- 48 a year, for the ball-bearing side of a walking robot's knees and hips.
- It stands on a flat face with an M3 thread on the axis; that face is the datum.
- It carries a ball bearing of 5 × 11 × 5 mm that lies 1 to 6 mm off the face. The inner ring is 6.9 mm across.
- The bearing is pressed into the moving fork, which must be free to shift 0.5 mm each way along the axis.
- Landing on one leg puts 65 N across the bearing. The M3 screw clamps with 600 N, and its flanged head is 6.9 mm across.
- Indoor use; it comes apart for service.

The bearing has to slide, so the sleeve is longer than the bearing is wide. A 0.5 mm flange and a 6 mm journal leave 0.5 mm free on each side. The screw's head lands on the sleeve's end and never pinches the bearing.

The journal is 4.99 mm, a close sliding fit in the 5 mm ring: free to move, with little rattle. The flange is 6.8 mm across, just inside the inner ring, so it cannot rub on the outer one.

A 3.2 mm bore leaves a wall of 0.9 mm. The landing load makes 65 × 3.5 = 230 N mm at the foot. That adds or takes off about 10 MPa on a seat clamped at 27 MPa, so the seat stays shut.

It is turned from stainless 303, which won't rust to the ring. Seat and bore come from one chucking; the flange is faced last.

The part in FreeCAD (millimetres):

```python
"""Idler sleeve."""

import FreeCAD as App
import Part
from FreeCAD import Vector

m3_hole = 3.2
servo_face = 17
horn_face = 23
idler_gap = horn_face - servo_face
idler_float = 0.5  # end play of every idler: its fork goes on with this clearance, and only the horn sets the cheeks' place
bearing_bore = 5
bearing_w = 5
sleeve_flange_d, sleeve_l, sleeve_play = 6.8, bearing_w + 2 * idler_float, 0.01  # g6, so that the bearing can slide along it
sleeve_flange_t = idler_gap - bearing_w - idler_float
lead_in = 0.3  # chamfers of the turned pieces


def turned(profile):
    """Half a section (radius, z), to be revolved."""
    points = [Vector(radius, 0, z) for radius, z in profile]
    return Part.Face(Part.makePolygon(points + points[:1]))


journal_d = bearing_bore - sleeve_play
length = sleeve_flange_t + sleeve_l
flange_d = sleeve_flange_d
flange_t = sleeve_flange_t

bore, journal, flange, c = m3_hole / 2, journal_d / 2, flange_d / 2, lead_in
pin = turned([(bore, 0), (flange - c, 0), (flange, c), (flange, flange_t), (journal, flange_t), (journal, length - c), (journal - c, length), (bore, length)]).revolve(Vector(0, 0, 0), Vector(0, 0, 1), 360)

result = pin
Part.show(result)
```
